The figure's waist should look like a dark flexible joint set back between white pelvis and chest, though nothing moves. This is its front half, 500 a year.

Datum: spine axis at x 0, y 0, front negative; z from the floor. The pelvis cover ends at z 950, where it is 86 to each side and 64 to the front. The chest cover's lower edge is a V on the lines from x 0, z 1,022 to x ±130, z 1,096; the cover's sides end it at about x ±87, z 1,072. The rear half meets it at y 0 and has a lip 2 mm high.

The spine is a 40 mm square tube. Threaded spacers 20 long, with M4 studs of 8, stand on its front face at z 964 and 1,006; screws from behind pull on them. Looms of 5.5 mm rise beside the spine, at x ±50 at the bottom and x −34 at the top.

No screw or sink mark may show in front.

Black ABS, moulded, pulled forward from the seam. The wall is 3 mm, and the body stays 7 to 10 mm inside the pelvis at the belt, so it reads as a deeper layer.

The spacers end at y −40, which leaves bosses of only about 12 mm behind the front skin. Each holds a heat-set M4 insert in an 8.2 boss. The boss wall is 1.6 at the insert, which bears only the shell, and a thin gusset on each side steadies it under the spacer. With its draft the wall grows to 1.8 where it meets the skin, or 0.6 of the skin, thin enough not to sink the front. An 8.6 boss would have 1.8 at the insert but 2.0 at the skin, or 0.67, and at that a faint sink mark can show. Bosses reaching all the way to the spine would be 32 mm tall on long, thin core pins.

End walls close the shell at the belt and along the V. The lower one is open 124 mm wide for spine and looms, the upper one 84, both just deeper than half the spine. A rebate 1.5 mm under the skin takes the rear half's lip.

The model, in CadQuery:

```python
"""Waist front."""

import math
import cadquery as cq

WALL, DRAFT = 3, 1
SEAM = 0.3  # each shell stands back so far from the line that it shares with the next
PAST = 3  # a half shell's widest line lies so far behind its parting, which gives the rim its draft
REACH = 150  # deeper than any half shell of the figure
INSERT_D, INSERT_L, BOSS_D = 5, 8, 8.2  # M4 heat-set insert, measured under its knurl, and its boss, whose wall grows with its draft to 0.6 of the skin's where they meet
BOSS_DRAFT, BOSS_RIB = 0.6, (1.1, 2, 30)  # gussets of a boss: thickness at their tip, and where they begin and end under its face
LIP_H, REBATE = 2, 1.5  # half-lap seams: the rear half's lip stands in a rebate that begins so far under the front half's skin
OVER = -LIP_H - 0.5  # rooms and openings begin so far before the parting, and pass the lip
BOX = 40

# height, half width, depth to the front and to the back, fullness
WAIST = ((944, 78, 58, 56, 2.4), (962, 73, 55, 53, 2.4), (985, 75, 57, 54, 2.4), (1012, 71, 55, 52, 2.4), (1030, 72, 56, 52, 2.4), (1048, 76, 59, 55, 2.4), (1074, 73, 58, 54, 2.4))
BELT_Z = 950
RIB_LINE = ((0, 1022), (130, 1096))  # for x >= 0
WAIST_BOLTS = ((0, 964, BOX / 2, 20), (0, 1006, BOX / 2, 20))
SPINE_WAY, BELT_WAY = 84, 124  # openings for the spine and the looms beside it


def step(a, b):
    """Distance from one row to the next along the surface."""
    return math.hypot(b[0] - a[0], max(abs(v - u) for u, v in zip(a[1:], b[1:])))


def faired(rows):
    """Rows a quarter of a millimetre apart, on curves through the given ones that never overshoot them."""
    lengths = [step(a, b) for a, b in zip(rows, rows[1:])]
    rates = [[(v - u) / h for u, v in zip(a, b)] for a, b, h in zip(rows, rows[1:], lengths)]
    slopes = [rates[0], *([2 * p * q / (p + q) if p * q > 0 else 0 for p, q in zip(a, b)] for a, b in zip(rates, rates[1:])), rates[-1]]
    fine = []
    for k, h in enumerate(lengths):
        count = math.ceil(4 * h)
        for t in (i / count for i in range(count)):
            fine.append([
                (1 + 2 * t) * (1 - t) ** 2 * a + t * (1 - t) ** 2 * h * p + t * t * (3 - 2 * t) * b + t * t * (t - 1) * h * q
                for a, b, p, q in zip(rows[k], rows[k + 1], slopes[k], slopes[k + 1])
            ])
    return [*fine, list(rows[-1])]


def sections(rows, inset=0):
    """Rows at even steps along the surface that lies inset under the one through the given rows."""
    fine = faired(rows)
    if inset:
        low, high, inner = rows[0][0] + inset, rows[-1][0] - inset, []
        for z in (low, *(r[0] for r in fine[::2] if low < r[0] < high), high):
            near = [(r, math.sqrt(max(inset**2 - (r[0] - z) ** 2, 0))) for r in fine if abs(r[0] - z) <= inset + 1e-6]
            inner.append([z, *(min(r[i] - d for r, d in near) for i in (1, 2, 3)), max(near, key=lambda n: n[1])[0][-1]])
        fine = inner
    run = [0]
    for a, b in zip(fine, fine[1:]):
        run.append(run[-1] + step(a, b))
    count = min(max(round(run[-1] / 14), 8), 22)
    picks = [sum(r <= run[-1] * k / count - 1e-6 for r in run) for k in range(count + 1)]
    return [fine[min(i, len(fine) - 1)] for i in picks]


def arch(half, depth, full, lean=0):
    """The six poles of half an oval."""
    rise, shoulder = 0.63 + 0.37 * (full - 2), 0.52 + 0.45 * (full - 2)
    poles = [(half, 0), (half - rise * depth * math.tan(math.radians(lean)), rise * depth), (shoulder * half, (1.6 - rise / 2) * depth)]
    return poles + [(-u, v) for u, v in poles[::-1]]


def skin(inset=0):
    """The front half of the body, lofted upward through its rows."""
    wires = []
    for z, half, front, _, full in sections(WAIST, inset):
        poles = [cq.Vector(u, PAST - v, z) for u, v in arch(half, front + PAST, full, DRAFT)]
        wires.append(cq.Wire.assembleEdges([cq.Edge.makeBezier(poles), cq.Edge.makeLine(poles[-1], poles[0])]))
    return cq.Workplane(obj=cq.Solid.makeLoft(wires))


def drafted(inset, start=0, end=REACH, radius=10):
    """The outline between belt and rib line, drawn out from the parting with draft."""
    (_, z_mid), (x_end, z_end) = RIB_LINE
    drop = inset * math.hypot(x_end, z_end - z_mid) / x_end
    bottom = BELT_Z + inset
    outline = (
        cq.Sketch()
        .polygon([(-x_end, bottom), (x_end, bottom), (x_end, z_end - drop), (0, z_mid - drop), (-x_end, z_end - drop), (-x_end, bottom)])
        .vertices()
        .fillet(radius + inset)
    )
    return cq.Workplane("XZ", origin=(0, -start, 0)).placeSketch(outline).extrude(end - start, taper=DRAFT)


def taper(length, angle=DRAFT):
    return length * math.tan(math.radians(angle))


def insert_boss(x, z, y):
    """A boss for a heat-set insert, cored down to the wall; a gusset on each side steadies it."""
    thick, tip, root = BOSS_RIB
    at, forward = cq.Vector(x, -y, z), cq.Vector(0, -1, 0)
    post = cq.Solid.makeCone(BOSS_D / 2, BOSS_D / 2 + taper(REACH, BOSS_DRAFT), REACH, at, forward)
    bore = cq.Solid.makeCone(
        INSERT_D / 2 + taper(INSERT_L / 2, BOSS_DRAFT),
        INSERT_D / 2 - taper(REACH - INSERT_L / 2, BOSS_DRAFT),
        REACH, at, forward,
    )
    return (
        cq.Workplane("XZ", origin=(x, -y - tip, z))
        .rect(BOSS_D - 1, thick)
        .workplane(offset=root - tip)
        .rect(BOSS_D - 1 + root - tip, thick + 2 * taper(root - tip, BOSS_DRAFT))
        .loft()
        .union(cq.Workplane(obj=post))
        .cut(cq.Workplane(obj=bore))
    )


def notch(width, z0, z1, depth):
    return (
        cq.Workplane("XZ", origin=(0, -OVER, (z0 + z1) / 2))
        .rect(width, z1 - z0)
        .extrude(depth - OVER, taper=DRAFT)
    )


outside = skin().intersect(drafted(SEAM))

room = (
    skin(WALL).intersect(drafted(SEAM + WALL, OVER))
    .union(skin(REBATE).intersect(drafted(SEAM + REBATE, -1, LIP_H + SEAM)))
    .union(notch(BELT_WAY, BELT_Z - 5, BELT_Z + 8, BOX / 2 + SEAM))
    .union(notch(SPINE_WAY, 1012, 1060, BOX / 2 + SEAM))
)
for x, z, y, spacer in WAIST_BOLTS:
    room = room.cut(insert_boss(x, z, y + spacer))

result = outside.cut(room)
```
